Keep spray out of the battery and controller bays of an electric unicycle: this part seals each bay's cover to the body.

Measure from the centre of the round light on that side, y up. The body offers a flat ledge. Its outer walls are at x ±86.5 and y -22.5; at the top it has no wall, and the light begins at 163.7 mm radius. The bay's opening inside it spans x ±77.4, y -13.4 to 132.4 at the ledge. On the battery side a tongue 23 mm wide stands on the ledge at the middle of the lower wall, and reaches in to y -20.5. The cover presses with a flat rim 2 mm wide. The rim's outer edge is at x ±81.8 and y -17.8, and at the top on a 158.8 mm radius. Its corners are rounded at 9.8 mm below and 6.8 mm above. At the middle of the top and of the bottom the rim has a notch 24 mm wide, whose roof is 8.4 mm above the ledge. Blocks of the same sponge, 9.2 mm high when free and 6 mm deep, fill the notches and close round any leads; they stand on this seal.

Feet on the cover fix the gap between rim and ledge at 1.5 mm. Two screws at the top and two hooks at the bottom are all that close it, so the seal must be soft. IP65, -10 to 45 °C, opened now and then for service; 100,000 a year.

With four holding points round a cover this size, a stiff seal would bow the rim between them. I use closed-cell nitrile sponge, 2.2 mm thick. The fixed 1.5 mm gap squeezes it by about a third, which closes its surface without much force.

The shape is flat and constant in thickness, so it is die-cut from sheet as one closed loop. A strip would leave a joint that could leak.

The loop is 5.5 mm wide. Its outer edge, at x ±83.5 and y -19.5, lies 1.7 mm outside the cover's rim; its inner edge, at x ±78 and y -14, lies 1.8 mm inside. The rim therefore lands on sponge even if the loop is stuck down a millimetre off. It also stays 3 mm clear of the outer walls, 1 mm clear of the battery side's tongue and 0.6 mm back from the opening. The corners follow the rim's, at 11.5 and 8.5 mm outside. At the two notches the loop runs on unbroken, and the blocks press it in the rim's place: 11.4 mm of sponge in 8.4 mm, squeezed by about a quarter.

The model, in CadQuery:

```python
"""Bay gasket."""

import math
import cadquery as cq

PAD_ROWS = [(44.5, 86, -22, 163, 1, 0.25), (68, 85.6, -21.7, 162.8, 1, 0.3), (85, 84.5, -21.5, 155, 1.05, 1), (86.8, 78.5, -20, 139.5, 0.6, 1.05), (87, 63, -9, 120, 0.1, 1), (87.1, 36, 20, 88, 0, 1)]


def bay_outline(half, bottom, top_r, low_r, high_r):
    """Straight below and at the sides, and following the light ring above."""
    y = math.sqrt((top_r - high_r) ** 2 - (half - high_r) ** 2)
    tip = cq.Vector(half - high_r, y) * (top_r / (top_r - high_r))
    return (
        cq.Workplane("XY")
        .moveTo(low_r - half, bottom)
        .lineTo(half - low_r, bottom)
        .tangentArcPoint((half, bottom + low_r), relative=False)
        .lineTo(half, y)
        .tangentArcPoint((tip.x, tip.y), relative=False)
        .tangentArcPoint((-tip.x, tip.y), relative=False)
        .tangentArcPoint((-half, y), relative=False)
        .lineTo(-half, bottom + low_r)
        .tangentArcPoint((low_r - half, bottom), relative=False)
        .close()
    )


def gasket_edges():
    """Outer and inner edge of the bay gasket, as sizes for bay_outline."""
    half, bottom, top_r = PAD_ROWS[0][1:4]
    return [(half - d, bottom + d, top_r - d, 14 - d, 11 - d) for d in (2.5, 8)]


outer, inner = gasket_edges()
gasket = (
    bay_outline(*outer).extrude(2.2)  # squeezed to 1.5
    .cut(bay_outline(*inner).extrude(2.2))
)

result = gasket
```
